Inside a robot's forearm, a small servo turns a long shaft through a pair of spur gears. One housing carries servo, gears and shaft, and must come out as a unit for service.

- Datum: the servo's mounting face. Servo: 60 mm flange, 50 mm spigot 3 mm high, four M5 screws on a 70 mm circle.
- Gears: 28 and 54 mm over the teeth, centres 39 mm apart. The wheel's end screw reaches 32.3 mm from the datum.
- The wheel's shaft leaves on the servo's side. It runs in two 10 × 22 × 6 mm bearings, inner rings 2 mm apart, behind a 14 × 22 × 4 mm seal.
- Foot: on a rib 71 mm from the wheel's axis and 32 mm beyond the servo's, fixed from beneath by two M5 screws and two 6 mm dowels.
- A cover lies 35 mm beyond the wheel's axis.
- Tooth force: 270 N at peak; servo up to 5,000 rpm, greased.
- 1,000 a year.

Gear centres, bearing seats and foot must agree, so all are cut in one milled block of 6061-T6, about 103 × 63 × 33 mm.

The gear room opens on the side away from the servo and is closed by a gasketed lid on six M3 screws. It is 15 mm deep and clears the wheel's teeth by 1 mm. The 33 mm thickness just covers the wheel's end screw at 32.3 mm.

The wheel's bearings sit against the two faces of a 2 mm web, which matches the gap between their inner rings. The seal shares the outer bearing's bore, so one tool cuts both seats. The servo's register is 1.5 mm deeper than its spigot, and an O-ring fills that space.

At the wheel's end the wall comes to 31.5 mm from the axis and leaves 3.5 mm to the cover. The foot has two threads 28 mm apart and two dowel holes 40 mm apart. The dowels bring a replaced drive back to the same place.

The model, in CadQuery:

```python
"""Drive housing."""

import math
import cadquery as cq

GROOVE_H = 1.5
SMALL_PRESS = 0.01
PITCH = {3: 0.5, 5: 0.8}
SMALL_PCD, SMALL_SPIGOT, SMALL_NOSE = 70, 50, 3
WRIST_MODULE = 1
WRIST_TEETH = (26, 52)
WRIST_CENTRES = WRIST_MODULE * sum(WRIST_TEETH) / 2
HOUSING_T = 33


def band(circles):
    """The arcs (start, middle, end) of a taut band that runs anticlockwise round circles."""
    ways = [math.atan2(b[1] - a[1], b[0] - a[0]) - math.acos((a[2] - b[2]) / math.dist(a[:2], b[:2])) for a, b in zip(circles, circles[1:] + circles[:1])]
    arcs = []
    for (x, y, r), start, end in zip(circles, ways[-1:] + ways, ways):
        turn = (end - start) % math.tau
        arcs.append([(x + r * math.cos(start + f * turn), y + r * math.sin(start + f * turn)) for f in (0, 0.5, 1)])
    return arcs


def outline(circles, z=0):
    (start, middle, end), *others = band(circles)
    wire = cq.Workplane("XY", origin=(0, 0, z)).moveTo(*start).threePointArc(middle, end)
    for start, middle, end in others:
        wire = wire.lineTo(*start).threePointArc(middle, end)
    return wire.close()


def turned(profile, x=0):
    """A solid turned about the vertical axis at x, from points (radius, height)."""
    return cq.Workplane("XZ", origin=(x, 0, 0)).polyline(profile).close().revolve(360, (0, 0, 0), (0, 1, 0))


def blind_holes(points, d, depth, drill, drill_depth):
    """Holes down from the workplane of the points, each with the end of its drill below."""
    tip = drill_depth + drill / 2 * math.tan(math.radians(20))
    tool = turned([(0, 0), (d / 2, 0), (d / 2, -depth), (drill / 2, -depth), (drill / 2, -drill_depth), (0, -tip)]).val()
    return points.eachpoint(lambda loc: tool.moved(loc), useLocalCoordinates=True)


def tapped(points, m, depth):
    return blind_holes(points, m, depth, round(m - PITCH[m] + 0.01, 1), depth + 2.5 * PITCH[m])


def reamed(points, d, depth):
    return blind_holes(points, d, depth, round(d) - 0.2, depth + 2)


LID_SCREWS = [(-27, 18), (-27, -18), (19, -27), (19, 27), (64, -27), (64, 27)]
HOUSING_FOOT = [(-14, 12), (14, 12)]
HOUSING_DOWELS = [(-20, 19), (20, 19)]
HOUSING_RIM = [*((x, y, 4.5) for x, y in LID_SCREWS[:2]), (0, 0, 31.5), (63, -23.5, 8), (63, 23.5, 8), (0, 0, 31.5)]
HOUSING_FLOOR = 18
WHEEL_SEAL_W = 4

piece = outline(HOUSING_RIM).extrude(HOUSING_T)

# gear room
gear_room = outline([(0, 0, 28), (WRIST_CENTRES, 0, 16)], HOUSING_FLOOR).extrude(HOUSING_T - HOUSING_FLOOR + 1)
piece = piece.cut(gear_room)

# bearing seats, each with a lead-in, and the shaft hole between them
seat_r = (22 - SMALL_PRESS) / 2
outer_end = WHEEL_SEAL_W + 6
inner_end = HOUSING_FLOOR - 6
piece = piece.cut(turned([
    (0, 0),
    (seat_r + 0.5, 0),
    (seat_r, 0.5),
    (seat_r, outer_end),
    (19 / 2, outer_end),
    (19 / 2, inner_end),
    (seat_r, inner_end),
    (seat_r, HOUSING_FLOOR - 0.3),
    (seat_r + 0.3, HOUSING_FLOOR),
    (0, HOUSING_FLOOR),
]))

# motor register and pinion hole
register_r = SMALL_SPIGOT / 2
register_end = SMALL_NOSE + GROOVE_H
piece = piece.cut(turned([
    (0, 0),
    (register_r + 0.5, 0),
    (register_r, 0.5),
    (register_r, register_end),
    (30 / 2, register_end),
    (30 / 2, HOUSING_FLOOR),
    (0, HOUSING_FLOOR),
], WRIST_CENTRES))

top = cq.Workplane("XY", origin=(0, 0, HOUSING_T))
motor_face = cq.Workplane(cq.Plane(origin=(WRIST_CENTRES, 0, 0), xDir=(1, 0, 0), normal=(0, 0, -1)))
foot_face = cq.Workplane("YZ", origin=(71, 0, 0))

# lid screws
piece = piece.cut(tapped(top.pushPoints(LID_SCREWS), 3, 7.5))

# motor screws
piece = piece.cut(tapped(motor_face.polarArray(SMALL_PCD / 2, 45, 360, 4), 5, 10.5))

# foot screws
piece = piece.cut(tapped(foot_face.pushPoints(HOUSING_FOOT), 5, 11.5))

# dowels
piece = piece.cut(reamed(foot_face.pushPoints(HOUSING_DOWELS), 6.03, 7))

result = piece
```
